A folded steel shelf, 2 mm thick, carries totes of up to 50 kg on a robot and is held only at its two ends, 740 mm apart. This part runs beneath it from end to end, 190 mm from the centre line, and keeps the sheet from sagging, even if the full 490 N land on one spot above it. The shelf's end flanges leave 736 mm between them. Its side flanges reach 23 mm below the sheet's underside, and the part may hang no lower, because totes are pushed in underneath. Hands reach there too. Two go into each shelf, which makes 400 a year.

With 23 mm of height to use, a hat section gives the most stiffness from thin sheet, and its two flanges lie flat on the shelf for spot welding. DC01 at 2 mm matches the shelf, which suits the welds, and it folds easily.

The hat is 20 mm deep, so it ends 3 mm above the lowest allowed line. It is 90 mm wide over its flanges, with a 48 mm crown. Alone it has a moment of inertia of about 16,000 mm⁴. With 490 N at mid-span the moment is 490 x 740/4 = 91 N m, the stress about 57 N/mm² and the sag 1.2 mm; the shelf's own sheet reduces both.

It is 724 mm long, which leaves 6 mm at each end for the bend of the end flange. All edges are broken by 0.3 mm before folding.

The model, in CadQuery:

```python
"""Shelf stiffener."""

import cadquery as cq

SKIN = 2                        # thickness of the sheet, and its inner bend radius
EDGE_BREAK = 0.3                # on the sheets that a hand meets: brushed on both faces before bending and coating
SHELF_L = 740

# The section of the folded sheet, with sharp bends
upper = [(45, 0), (22, 0), (22, -18), (-22, -18), (-22, 0), (-45, 0)]
lower = [
    (-45, -SKIN),
    (-22 - SKIN, -SKIN),
    (-22 - SKIN, -18 - SKIN),
    (22 + SKIN, -18 - SKIN),
    (22 + SKIN, -SKIN),
    (45, -SKIN),
]
hat = cq.Workplane("XZ").polyline(upper + lower).close().extrude(SHELF_L / 2 - 8, both=True)

# Inside and outside of the four bends
hat = (
    hat.edges("|Y")
    .filter(lambda e: abs(e.Center().x) < 40 and round(e.Center().z) in (-SKIN, -18))
    .fillet(SKIN)
)
hat = (
    hat.edges("|Y")
    .filter(lambda e: abs(e.Center().x) < 24.5 and round(e.Center().z, 3) in (0, -18 - SKIN))
    .filter(lambda e: min(abs(abs(e.Center().x) - x) for x in (22, 22 + SKIN)) < 0.01)
    .fillet(2 * SKIN)
)

# Chamfers the outline on both faces of the sheet, but not the short edges across its thickness
result = (
    hat.faces("<X or >X or <Y or >Y")
    .edges()
    .filter(lambda e: e.Length() > SKIN + 0.1)
    .chamfer(EDGE_BREAK)
)
```
